An inspector looks into a closed outdoor cabinet through a window in each of two walls. Please design the pane.

It lies against the inner face of a 2 mm aluminium wall, on glazing tape. Measured from the middle of the opening, that opening is 900 mm wide and 357 mm high, and its corners are cut off by 92.7 mm along and 46.4 mm up. Four clips at x = ±330, two above and two below, hold the pane's edge in a 3 mm deep step. The steps' shoulders are 195 mm above and below the middle, and their lips reach in to 184.5 mm. Sideways the wall is free to x = ±520.

Expect sun, rain and temperature swings of 40 degrees. Yearly need: 100.

Sun and a clean cut edge point to acrylic. It weathers well, and the laser leaves its edge clear, where polycarbonate would brown. The 3 mm sheet fills the clips' step, so the clips also press it onto the tape.

The outline follows the opening and overlaps it by 15 mm all round, which gives the tape a broad seat. That makes the pane 930 x 387 mm, with cut corners to match.

Acrylic grows more than the aluminium wall: over 40 degrees about 1.7 mm in the width and 0.7 mm in the height. The top and bottom edges stand 1.5 mm from the clips' shoulders, and the sides are free. I drill no holes, since cracks in acrylic start there.

The model, in FreeCAD:

```python
"""Window pane. y counts from the ground: the middle of the opening is at y = 348.5."""

import FreeCAD as App
import Part
from FreeCAD import Vector

DECK_T = 3
OPENING = 470
OPENING_TOP = 547
OPENING_BOTTOM = 150
OPENING_CORNER = (108, 54)
PANE_INSET = 5


def octagon(inset=0):
    """An outline 20 mm outside the window's opening all round, drawn in by the inset."""
    dx, dz = OPENING_CORNER
    half = [(OPENING - dx, OPENING_BOTTOM), (OPENING, OPENING_BOTTOM + dz), (OPENING, OPENING_TOP - dz), (OPENING - dx, OPENING_TOP)]
    points = [Vector(x, z, 0) for x, z in half + [(-x, z) for x, z in half[::-1]]]
    shape = Part.Face(Part.makePolygon(points + points[:1]))
    if inset:
        shape = shape.makeOffset2D(-inset, join=2)
    return shape


pane = octagon(PANE_INSET).extrude(Vector(0, 0, DECK_T))

result = pane
Part.show(result)
```
